- Planet gear in the output stage of a nutrunner spindle. Three share the load between a sun and a fixed ring.
- Sun: 12 teeth, module 0.7, 25° pressure angle, profile shift +0.1. Ring: 48 teeth to match.
- Distance from sun to planet axis: 10.5 mm.
- Each planet turns on a 4 mm hardened pin, with needle cages 7 mm in outside diameter and 7 mm long running directly in it.
- Cage window: 16.2 mm high, including two 0.5 mm hardened washers of 10 mm diameter.
- Load: 35 N m at the spindle, which is 556 N at each of the planet's two meshes. It turns at about 1330 rpm on its pin.
- Packed with grease; 30 a year.

Ring and sun leave (48 - 12) / 2 = 18 teeth. The planet's profile shift is -0.1, which cancels the sun's and keeps the 10.5 mm centre distance.

Flank pressure decides the width. At 15 mm the contact with the sun bears 0.418 x √(613 x 206,000 / (15 x 1.065)) = 1180 MPa. At 8 mm it would be about 1600 MPa, too much even for hard flanks. Fifteen also fills the window with 0.2 mm of float and holds two needle cages end to end.

Such pressure calls for a hard skin, so I take 16MnCr5: turned, hobbed, then case-hardened. The needles run directly in the bore, so that is ground afterwards to 7.03 mm. About 1.8 mm of steel remains between bore and tooth root. The teeth are thinned by 0.05 mm for backlash, and the ends have 0.3 mm chamfers.

The part in FreeCAD (millimetres):

```python
"""Planet."""

import math
import FreeCAD as App
import Part
from FreeCAD import Vector

UP = Vector(0, 0, 1)
GEAR_MODULE = 0.7
GEAR_PRESSURE = 25
PLANET_TEETH = 18
SUN_SHIFT = 0.1
BACKLASH = 0.05
NEEDLE_D = 7
PLANET_BORE = NEEDLE_D + 0.03  # 0.02 of play on an m6 pin
PLANET_TIP = GEAR_MODULE * (PLANET_TEETH + 2 - 2 * SUN_SHIFT)
PLANET_W = (15, 8)
PLANETS = [dict(outside=PLANET_TIP, inside=PLANET_BORE, width=width, edge=0.3) for width in PLANET_W]


def spin(corners):
    """An outline in (radius, z), revolved about z."""
    points = [Vector(r, 0, z) for r, z in corners]
    face = Part.Face(Part.makePolygon(points + points[:1]))
    return face.revolve(Vector(0, 0, 0), UP, 360)


def flank(diameter, width, edge, side):
    """(radius, z) along the outside (side 1) or the bore (side -1) of a turned piece, with both ends chamfered."""
    r = diameter / 2
    return [(r - side * edge, 0), (r, edge), (r, width - edge), (r - side * edge, width)]


def turn(outside, inside, width, edge=0.5):
    skin = flank(outside, width, edge, 1)
    bore = flank(inside, width, edge, -1)
    return spin(skin + bore[::-1])


def toothed(module, teeth, shift, root, tip, thinner, pressure_angle):
    """Involute teeth between two radii, the first on +x."""
    pitch, pressure = module * teeth / 2, math.radians(pressure_angle)
    base = pitch * math.cos(pressure)

    def point(radius, tooth, side):
        roll = math.acos(min(base / radius, 1))
        half = (math.pi * module / 2 + 2 * shift * module * math.tan(pressure) - thinner) / (2 * pitch) + math.tan(pressure) - pressure - math.tan(roll) + roll
        angle = 2 * math.pi * tooth / teeth + side * half
        return Vector(radius * math.cos(angle), radius * math.sin(angle), 0)

    foot = max(root, base)
    middle = (foot + tip) / 2
    edges = []
    for k in range(teeth):
        if foot > root:
            edges.append(Part.makeLine(point(root, k, -1), point(foot, k, -1)))
        edges.append(Part.Arc(point(foot, k, -1), point(middle, k, -1), point(tip, k, -1)).toShape())
        edges.append(Part.Arc(point(tip, k, -1), point(tip, k, 0), point(tip, k, 1)).toShape())
        edges.append(Part.Arc(point(tip, k, 1), point(middle, k, 1), point(foot, k, 1)).toShape())
        if foot > root:
            edges.append(Part.makeLine(point(foot, k, 1), point(root, k, 1)))
        edges.append(Part.makeLine(point(root, k, 1), point(root, (k + 1) % teeth, -1)))
    return Part.Face(Part.Wire(edges))


def gear_teeth(module, teeth, shift, width, backlash=BACKLASH, pressure_angle=GEAR_PRESSURE):
    """The toothed prism of a spur gear."""
    pitch = module * (teeth / 2 + shift)
    profile = toothed(module, teeth, shift, pitch - 1.25 * module, pitch + 1.1 * module, backlash, pressure_angle)
    return profile.extrude(UP * width)


stage = 0

# Half a tooth of turn puts the seam of the blank in a gap
blank = turn(**PLANETS[stage]).rotated(Vector(0, 0, 0), UP, 180 / PLANET_TEETH)
planet = blank.common(gear_teeth(GEAR_MODULE, PLANET_TEETH, -SUN_SHIFT, PLANET_W[stage]))

result = planet
Part.show(result)
```
